Pupils need to see which way their drone is pointing from 50 m to the side. Design the core of a marker that stands upright along the craft, high above it. White card faces, 0.25 mm thick, will be glued to both sides in the same outline.

Two 4 mm rods carry it, in the middle of its thickness. They enter its lower edge 76 mm apart. Seen square to that edge, the front rod leans 1° forward and ends 32 mm in; the rear one leans 4.5° aft and goes right through.

It sits nearly 0.3 m above the craft's arms, so every gram counts: aim for 10 g. Side winds reach 8 m/s and should push it with no more than 1 N. The laser's bed is 400 × 300 mm. We make forty a year.

An arrow reads as a direction without explanation. At 50 m the eye resolves about 15 mm, so I make the shaft 40 mm wide and the head 132 mm wide and 120 long. With a 236 mm shaft the whole is 356 mm and fits the laser's bed.

The area is 0.0174 m². An 8 m/s wind across it gives 0.6 × 8² × 0.0174 × 1.2 = 0.8 N, inside the limit.

Rigid foam 6 mm thick makes a core of 104 cm³, about 5 g at 50 kg/m³. Plywood of half that thickness would weigh over 30 g.

The rods run in 4.1 mm holes bored through the shaft in a jig, with nearly 1 mm of foam on each side for the card to back up. The front hole is blind and stops 8 mm below the top edge. The rear one goes right through, so its rod can be pushed in from above after the arrow is on the front rod.

CAD program (build123d, mm):

```python
"""Arrow core. The origin lies on one face, in the middle of the neck where head and shaft meet; x runs aft and y up, so the shaft's lower edge is at y = -20."""

from build123d import *

BOOM_TOP = 99
ARROW_T, ARROW_HEAD, ARROW_HEAD_W, ARROW_SHAFT, ARROW_SHAFT_W = 6, 120, 132, 236, 40
ARROW_AT, ARROW_TILT = (-39, 0, 387), 3
ROD_HOLE = 4.1
ROD_IN = 10
FRONT_ROD, REAR_ROD = (48, 2, 305), (99, 7.5, 322)  # x on top of the craft's tail arm, lean aft from the vertical, length; the arrow itself is tilted 3 degrees nose up
ON_FLOOR = (Align.CENTER, Align.CENTER, Align.MIN)
ARROW_PLACE = Location(ARROW_AT, (0, ARROW_TILT, 0)) * Rot(90, 0, 0) * Pos(0, 0, -ARROW_T / 2)


def rod_place(rod):
    """Where a rod's lower end stands, its z along the rod."""
    x, lean, _ = rod
    return Location((x, 0, BOOM_TOP), (0, lean, 0)) * Pos(0, 0, -ROD_IN)


def arrow_outline():
    half = [(0, ARROW_HEAD_W / 2), (0, ARROW_SHAFT_W / 2), (ARROW_SHAFT, ARROW_SHAFT_W / 2)]
    with BuildSketch() as outline:
        Polygon((-ARROW_HEAD, 0), *[(x, -y) for x, y in half], *half[::-1], align=None)
    return outline.sketch


outline = arrow_outline()
with BuildPart() as arrow:
    extrude(outline, amount=ARROW_T, dir=(0, 0, 1))
    for rod in (FRONT_ROD, REAR_ROD):  # the front rod's hole ends inside the core, the rear one's goes right through
        with Locations(ARROW_PLACE.inverse() * rod_place(rod)):
            Cylinder(ROD_HOLE / 2, rod[2], align=ON_FLOOR, mode=Mode.SUBTRACT)

result = arrow.part
```
